In the cap on top of a machine column, a counterweight chain runs over two iron sheaves, and each sheave needs a fixed pin to turn on. Measured from the cap's outer face, the pin sits tight in a 30.00 mm bore from 0 to 63.8 mm and in another from 112.2 to 148 mm, while the sheave between them is 48 mm long with a 30.10 mm bore and has to run freely. The chain pulls with 2.65 kN on each side of a quarter turn and moves at only 378 mm/min, the pin is put in from outside with the sheave already in place, and 60 pins are needed a year.

One plain diameter does both jobs here. At 30.04 mm the pin is 0.04 mm tight in the cap's two bores and leaves the sheave 0.06 mm of play, so it needs no shoulder and can be pressed straight through from outside. It is turned from C45 between centres and ground over its whole length, because both fits depend on that one size.

The two chain pulls at right angles add up to 1.41 × 2.65 = 3.7 kN. Taken as a point load in the middle of the 48.4 mm gap, that bends the pin with 3,700 × 48.4 / 4 = 45 N m, or 32 × 45,000 / (π × 30³) = 17 MPa, so plain C45 is ample.

The pin is 152 mm long: it ends flush with the inner boss and stands 4 mm out of the cap. Chamfers of 2 mm lead it into the bores.

CAD program (OpenSCAD, mm):

```openscad
// Sheave pin.

$fn = 96;

CAP_Y = 190;
LIFT_Y = -110;
TIGHT = 0.04;

d = 30 + TIGHT;
end = CAP_Y + 12 + LIFT_Y + 60;
edge = 2;

// A pin with a chamfer at both ends. z = 0 is its outer end, 4 mm outside the cap's outer face, and z runs inward.
module pin() {
    rotate_extrude()
        polygon([
            [0, 0],
            [d / 2 - edge, 0],
            [d / 2, edge],
            [d / 2, end - edge],
            [d / 2 - edge, end],
            [0, end]
        ]);
}

pin();
```
